A heavy, nodding tail is balanced by a tension spring. The spring's lower end hooks to the fixed side; this part gives its upper end a hold on the tail.

Requirements, from the axis of the tail's core:

1. The core is an upright round steel tube, 33.7 mm outside with a 4 mm wall. The part is slid on from below and then fixed for good.
2. The spring pulls straight down, parallel to the tube and 55 mm behind it.
3. It is tensioned by an M10 screw that hangs through this part, with its head on top, and is turned with a spanner.
4. The pull varies between 1.0 and 1.3 kN at seven cycles a minute.
5. The foam round the tube is hollow to a radius of 95 mm.
6. Damp air. Twelve a year.

A spring that pulls 55 mm off the tube tries to tip its anchor with 1.3 kN × 55 mm = 72 N m. A tab welded to the tube's back would put all of that on one short weld. So the plate goes right round the tube, and the weld can run the full circle.

The hole is 34.2 mm, half a millimetre over the tube, which lets it slide up the core. It is set 0.25 mm to the rear, so the plate touches the tube's front. Round the tube the plate is 58 mm wide, and it tapers to 34 mm at the rear end, 72 mm from the axis and inside the 95 mm hollow.

At the tube's rear edge, 50 N m bends a section 55 mm wide and 8 mm thick to 85 MPa. That is modest for S355 under a load that never reverses. An 11 mm hole takes the M10 screw. The blank is laser-cut, with 12 mm corners.

The part in CadQuery (millimetres):

```python
"""Spring lug."""

import cadquery as cq

CORE_TUBE = (33.7, 4)
LEVER_PLATE = 8
CLEARANCE = {3: 3.4, 4: 4.5, 5: 5.5, 6: 6.6, 8: 9, 10: 11, 12: 13, 14: 15}
SPRING_ARM = 55


def both_sides(corners):
    return [*((x, -y) for x, y in corners), *corners[::-1]]


corners = both_sides([(-SPRING_ARM - 17, 17), (-10, 29), (29, 29)])
radius = 12
windows = [(-0.25, 0, CORE_TUBE[0] + 0.5), (-SPRING_ARM, 0, CLEARANCE[10])]  # (x, y, diameter)

part = cq.Workplane("XY").polyline(corners).close().extrude(LEVER_PLATE).edges("|Z").fillet(radius)
for x, y, d in windows:
    part = part.cut(cq.Workplane("XY").moveTo(x, y).circle(d / 2).extrude(LEVER_PLATE))

result = part
```
